We need the endless track for a small indoor robot that weighs 285 g and runs on two of them. Seen from the side, with y rearward from the robot's middle and z upward, it runs round a 23 mm driving drum at y 5.5, z 29.5 and two 16 mm idlers at y ±18.5, z 9.2. The wheel centres are fixed and there is no tensioner. The drum has 13 openings, 4.5 mm wide, 3.6 long and 1.6 deep; the idlers have a groove 4.2 mm wide and 2.5 deep. The drum is 9 mm wide. The track must pull up to 1.7 N, grip tile and wood without marking them, and be stretched on by hand from the side. Someone leaning on the robot puts about 26 N on each idler. 400,000 a year.

With fixed centres the band has to supply its own tension, so it must be elastic and stay so. Silicone does that, grips smooth floors and leaves no marks. It is pressed as one loop, parted in the middle of its width, with no joint to fail.

The band is 9 mm wide and 1.6 thick. Its middle line on the wheels is 154.2 mm long; I mould it 0.4 mm inside them, which stretches it by 1.7%. With a modulus of about 4 MPa over 14.4 mm² that is 1 N. At a pull of 1.7 N the slack run keeps almost none of it, so the drive has to rest on lugs, not on friction.

There are 26 inner lugs. Stretched, their pitch is 5.93 mm, against 5.94 for the drum's openings. Each is 3.6 mm wide, which leaves 0.2 to 0.3 a side in the idlers' groove, 1.4 high, and narrows from 2.6 at the band to 1.8 so that it enters cleanly. About four are engaged at a time. The outside is smooth with rounded edges.

CAD program (CadQuery, mm):

```python
"""Track, drawn lying on its side: X is the robot's y, Y is its z, and Z runs across the band from the middle of its width."""

import math
import cadquery as cq

TRACK_W = 9
TRACK_T = 1.6
TRACK_GRIP = 0.4  # a track is drawn as moulded, so far inside its wheels; they stretch it by 1.7%, to 1 N, and its lugs then have the pitch of the drum's windows
LUGS, LUG_W, LUG_H, LUG_ROOT, LUG_TIP = 26, 3.6, 1.4, 2.8, 1.8
IDLER_D = 16
IDLER_Y = 18.5
IDLER_Z = IDLER_D / 2 + TRACK_T - TRACK_GRIP
DRUM_D = 23
DRUM_Y = 5.5
DRUM_Z = 29.5
WINDOWS = 13


def track_path(grow):
    """The way round the drum and the two idlers; it starts where the track leaves the drum toward the front."""
    wheels = [
        (cq.Vector(DRUM_Y, DRUM_Z), DRUM_D / 2 + grow),
        (cq.Vector(-IDLER_Y, IDLER_Z), IDLER_D / 2 + grow),
        (cq.Vector(IDLER_Y, IDLER_Z), IDLER_D / 2 + grow),
    ]
    runs = list(zip(wheels, wheels[1:] + wheels[:1]))
    normals = [math.atan2((b - a).y, (b - a).x) - math.acos((ra - rb) / (b - a).Length) for (a, ra), (b, rb) in runs]
    on = lambda centre, r, angle: centre + cq.Vector(math.cos(angle), math.sin(angle)) * r
    edges = []
    for (first, second), start, end in zip(runs, normals, normals[1:] + normals[:1]):
        middle = start + (end - start) % math.tau / 2
        edges += [
            cq.Edge.makeLine(on(*first, start), on(*second, start)),
            cq.Edge.makeThreePointArc(on(*second, start), on(*second, middle), on(*second, end)),
        ]
    return edges


def track_outline(grow):
    return cq.Workplane("XY").add(cq.Wire.assembleEdges(track_path(grow))).toPending()


def make_track():
    """Its lugs are evenly spaced along its middle, which keeps its length as it bends."""
    half = TRACK_T / 2
    path = track_path(half - TRACK_GRIP)
    length = sum(edge.Length() for edge in path)
    window = 3 * math.tau / WINDOWS
    leaving = path[-1].endPoint() - cq.Vector(DRUM_Y, DRUM_Z)
    first = length - leaving.getAngle(cq.Vector(math.cos(window), math.sin(window))) * (DRUM_D / 2 + half - TRACK_GRIP)

    track = (
        track_outline(TRACK_T - TRACK_GRIP)
        .extrude(TRACK_W / 2, both=True)
        .faces("|Z")
        .edges()
        .fillet(0.9)
        .cut(track_outline(-TRACK_GRIP).extrude(TRACK_W, both=True))
    )
    for k in range(LUGS):
        along, edges = (first + k * length / LUGS) % length, list(path)
        while along > edges[0].Length():
            along -= edges.pop(0).Length()
        at, way = edges[0].positionAt(along / edges[0].Length()), edges[0].tangentAt(along / edges[0].Length())
        lug = (
            cq.Workplane(cq.Plane(at, way, (0, 0, 1)))
            .polyline([(-LUG_ROOT / 2, half - 0.3), (LUG_ROOT / 2, half - 0.3), (LUG_TIP / 2, half + LUG_H), (-LUG_TIP / 2, half + LUG_H)])
            .close()
            .extrude(LUG_W / 2, both=True)
        )
        track = track.union(lug)
    return track


result = make_track()
```
